- Job: back the upright weld between the two halves of a robot's pedestal, so that the weld can be made from outside.
- The halves are 8 mm mild steel plate. Their edges stop 10 mm apart, and the joint is flat on the inside.
- The joint leans 9° inward and is 318 mm long, between a floor plate and a top plate that are also welded on.
- The pedestal carries an arm of about 380 kg; the finished weld takes the load across the joint.
- Indoors, painted after welding.
- 200 a year.

The gap is 10 mm, too wide to bridge without something behind it. A flat strip 40 mm wide covers it and laps 15 mm onto each plate, which leaves room to place it by eye and tack it.

I make it 8 mm thick, the same as the walls. It then takes the heat of the root pass much as they do, and can be cut from the same sheet. S235 welds to the walls without special wire.

The length is 315 mm in a joint of 318 mm, so the strip fits between the floor and top plates with square ends and need not be cut to their angle. Stood on the floor plate, it leaves less than 2 mm of the joint bare at either end. With a strip of 300 mm, 9 mm of the gap would have nothing behind it at each end, and the weld would fall through there. It has no holes or bends, and its edges are left as the laser cuts them, since it ends up inside the pedestal.

CAD program (OpenSCAD, mm):

```openscad
// Seam strip. Backs the welded seam between the pedestal's halves.

$fn = 96;

PEDESTAL_WALL = 8;
width = 40;
height = 315;  // backs the joint to within 2 mm of its ends

translate([-width / 2, -height / 2, 0])
    cube([width, height, PEDESTAL_WALL]);
```
